Overhead rails for a rolling carriage are open at both ends, where dirt gets in and cut edges are exposed. This part closes one end. The rail is a hollow aluminium section 96 mm wide and 135 mm high with 3 mm outer corners. Measured from the middle of its underside, it has two screw ports of 5 mm bore, 39 mm to each side and 73 mm up, for 6.3 mm thread-forming screws. A separate stop inside the rail catches the carriage, so only knocks from ladders and tools reach this part. The hall is dry. Nothing may stand out past the rail's sides. We need 160 a year.

No working load reaches the cover, so it can be a flat plate. I laser cut it from 3 mm S235 and zinc plate it. That is stiff enough to take a knock between two screws and needs no folded rim.

The outline lies 1 mm inside the rail's all round, at 94 × 133 mm with 2 mm corners. The rail's full 96 × 135 mm would miss the need: the 0.35 mm of play in the screw holes lets the plate shift and turn, and at a lower corner, 70 mm below the screws, an edge could then stand out 0.35 × √(1 + (70/39)²) = 0.7 mm past the rail's side. A rim of the rail's cut edge stays bare, 1.7 mm wide at most, and must be deburred before the plate goes on. The two holes are 7 mm for 6.3 mm screws. The 0.35 mm of play all round takes up the tolerance of the extruded ports. They are plain holes, so the plate fits either way round and one piece serves all four rail ends.

The model, in CadQuery:

```python
"""End plate, drawn lying flat: x runs across the rail, y up from its underside and z through the plate."""

import cadquery as cq

SIDES = (-1, 1)
RAIL_W = 96
RAIL_H = 135
PORT_Y = 39
PORT_Z = 73
END_PLATE_T = 3
END_PLATE_INSET = 1  # all round; the play in the screw holes can move an edge by 0.7


def make_end_plate():
    return (
        cq.Workplane("XY", origin=(0, RAIL_H / 2, 0))
        .rect(RAIL_W - 2 * END_PLATE_INSET, RAIL_H - 2 * END_PLATE_INSET)
        .extrude(END_PLATE_T)
        .edges("|Z")
        .fillet(3 - END_PLATE_INSET)
        .cut(
            cq.Workplane("XY")
            .pushPoints([(side * PORT_Y, PORT_Z) for side in SIDES])
            .circle(7 / 2)
            .extrude(END_PLATE_T)
        )
    )


result = make_end_plate()
```
